A 30 W motor drives the two brush rollers of a robot vacuum through a closed, greased gearbox. This is the gear on the motor's shaft. Distances are from the motor's mounting face.

- Shaft: 3.17 mm, knurled, ending at 11.7 mm.
- Mating wheel: nylon, 54 teeth, module 0.8, 20 degrees, profile shift −0.3, teeth from 7.5 to 11.5 mm, at 26.4 mm centres.
- Reduction: 4.5 to 1.
- Speed: about 10,900 rpm.
- Torque: 42 mN m at the moment before the motor is cut off.
- It must stay on the shaft without a key or a screw.
- 4,000 a year.

A reduction of 4.5 from 54 teeth gives 12, few enough for standard teeth to be undercut at the root. A profile shift of +0.3 just avoids that. It also matches the wheel's −0.3, so the centres stay at 26.4 mm.

The peak tooth load is 0.042 / 0.0048 = 8.8 N, which is light, so the face is no wider than the wheel's 4 mm. Acetal is chosen to run against the nylon wheel.

The bore is 3.08 mm, 0.09 under the shaft, and the knurl bites into it. A 0.3 mm lead-in starts the press straight. About 2.5 mm of material remains between bore and tooth root to carry the press fit.

Moulding forms teeth and bore together in one half of the mould, so they are concentric, and no cutting follows.

The part in build123d (millimetres):

```python
"""Roller pinion. z = 0 is its end towards the motor, 7.5 mm from the motor's mounting face; z points away from the motor."""

import math
from build123d import *

DRAFT = 1
MODULE = 0.8
SHIFT = 0.3
PINION = 12
HEAD_SHAFT = 3.17


def polar(radius, angle, centre=(0, 0)):
    return centre[0] + radius * math.cos(math.radians(angle)), centre[1] + radius * math.sin(math.radians(angle))


def disc(centre, diameter):
    return Face(Wire.make_circle(diameter / 2, Plane((centre[0], centre[1], 0))))


def teeth(count, module, shift=0, phase=0, backlash=0.07, tip=1, root=1.25):
    """Involute teeth of 20 degrees, the first of them centred on the angle phase."""
    pressure, pitch = math.radians(20), module * count / 2
    base, top, bottom = pitch * math.cos(pressure), pitch + module * (tip + shift), pitch - module * (root - shift)
    involute = lambda angle: math.tan(angle) - angle
    half = lambda r: math.degrees((math.pi / 2 + 2 * shift * math.tan(pressure)) / count - backlash / 2 / pitch + involute(pressure) - involute(math.acos(min(1, base / r))))
    start, edges = max(base, bottom), []
    flank = (start, (start + top) / 2, top)
    for k in range(count):
        middle = phase + 360 * k / count
        up, down = [polar(r, middle - half(r)) for r in flank], [polar(r, middle + half(r)) for r in flank[::-1]]
        foot, heel, onward = (polar(bottom, angle) for angle in (middle - half(start), middle + half(start), middle + 360 / count - half(start)))
        tooth = [Edge.make_three_point_arc(*up), Edge.make_line(up[2], down[0]), Edge.make_three_point_arc(*down)]
        if start > bottom:
            tooth = [Edge.make_line(foot, up[0]), *tooth, Edge.make_line(down[2], heel)]
        edges += [*tooth, Edge.make_line(heel, onward)]
    return Face(Wire(edges))


def prism(sketch, start, end, draft=DRAFT, axis="z"):
    """The sketch, true at the level start, drawn out to end and narrowing by the draft. Along y it lies in x and z, along x in y and z."""
    plane, sign = {"z": (Plane.XY, 1), "y": (Plane.XZ, -1), "x": (Plane.YZ, 1)}[axis]
    base, way = plane.offset(sign * start), plane.z_dir * sign * (end - start)
    solid = Solid.extrude(sketch.moved(base.location), way)
    if draft:
        sides = [face for face in solid.faces() if abs(face.normal_at().dot(plane.z_dir)) < 0.5]
        solid = solid.draft(sides, Plane(base.origin, z_dir=way), draft)
    return solid


def many(sketches):
    return sketches if isinstance(sketches, list) else [sketches]


def cut(*solids):
    add(list(solids), mode=Mode.SUBTRACT)


def pad(sketches, root, tip, draft=DRAFT, axis="z"):
    add([prism(sketch, root, tip, draft, axis) for sketch in many(sketches)])


def pocket(sketches, mouth, floor, draft=DRAFT, axis="z"):
    cut(*[prism(sketch, mouth, floor, draft, axis) for sketch in many(sketches)])


def holes(centres, diameter, start, end, axis="z"):
    pocket([disc(centre, diameter) for centre in centres], start, end, 0, axis)


def seats(centres, diameter, mouth, floor, axis="z", lead=0.3):
    """Bores for a press fit, with a lead-in at the mouth."""
    holes(centres, diameter, mouth, floor, axis)
    pocket([disc(centre, diameter + 2 * lead) for centre in centres], mouth, mouth + math.copysign(lead, floor - mouth), 45, axis)


GEAR_FACE = 4
shaft = HEAD_SHAFT

with BuildPart() as pinion:
    pad(teeth(PINION, MODULE, SHIFT), 0, GEAR_FACE, 0)
    seats([(0, 0)], shaft - 0.09, 0, GEAR_FACE)

result = pinion.part
```
